Compressed helium leaves the top of a separator and goes on through a flexible hose. A rigid connection is needed between the two.

Heights are from the mouth of the socket on the vessel's top.

- The socket is upright, 10.1 mm in bore and 10 mm deep.
- The hose starts level, with its axis 60.3 mm up. Its end fitting has a socket of the same bore and depth, whose mouth is 40 mm from the vessel's axis.
- Both sockets are made for brazing.
- The cabinet's cover lies 89 mm up.
- When the next vessel is changed, a fitter bends the hose aside. Allow for 50 N sideways where the hose leaves its fitting, 72 mm from the vessel's axis.
- Gas: 0.45 l/s, at 26 bar at most.
- Make 300 a year.

The fitter's pull decides the material. At the lower socket, 50 N bends the pipe with 3.0 N m (50 × 60.3) and twists it with 3.6 N m (50 × 72). In a 10 by 1 mm tube, whose section modulus is 58 mm³, that gives 52 MPa of bending and 31 of shear, or about 75 MPa combined. Copper softened by brazing could yield at that. S235 has ample reserve, and brazes as well.

Pressure matters little: 26 bar gives a hoop stress of about 10 MPa (2.6 × 8 / 2).

The tube has a single bend of 90° with a radius of 25 mm. From the bottom of the lower socket it rises 70.3 mm to the level of the hose, then runs 50 mm out. The bend leaves 45 mm of straight tube below and 25 mm at the hose, so each 10 mm socket takes a straight, round end. The tube's top stays about 23 mm under the cover.

The part in CadQuery (millimetres):

```python
"""Vessel elbow. Its origin is the tube's lower end, 10 mm below the mouth of the vessel's socket; VESSEL_Z and HOSE_Z are heights over the floor."""

import math
import cadquery as cq

HIGH_TUBE = (10, 1, 25, 10)  # outside, wall, bend radius, socket depth
BOSS_OUT = 16
GAS_BOSS = (20, 16)
VESSEL_D, VESSEL_T, VESSEL_Z, VESSEL_L = 110, 4, 119, 200
VESSEL_HEAD = (VESSEL_D, VESSEL_T, 15, 30)
VESSEL_HIGH = VESSEL_Z + VESSEL_L + VESSEL_HEAD[3]
HOSE_Z = 425
ELBOW_L = 50


def sag(radius, d):
    """How far the rim of a hole d lies under the pole of a crown."""
    return radius - math.sqrt(radius ** 2 - (d / 2) ** 2)


def in_boss(z, tube):
    """Where a tube bottoms in a boss."""
    return z + BOSS_OUT - tube[3]


d, wall, radius = HIGH_TUBE[:3]
rise = HOSE_Z - in_boss(VESSEL_HIGH - sag(VESSEL_D, GAS_BOSS[1]), HIGH_TUBE)

centre = (
    cq.Workplane("XZ")
    .moveTo(0, 0)
    .lineTo(0, rise - radius)
    .tangentArcPoint((radius, rise), relative=False)
    .lineTo(ELBOW_L, rise)
)

result = cq.Workplane("XY").circle(d / 2).circle(d / 2 - wall).sweep(centre)
```
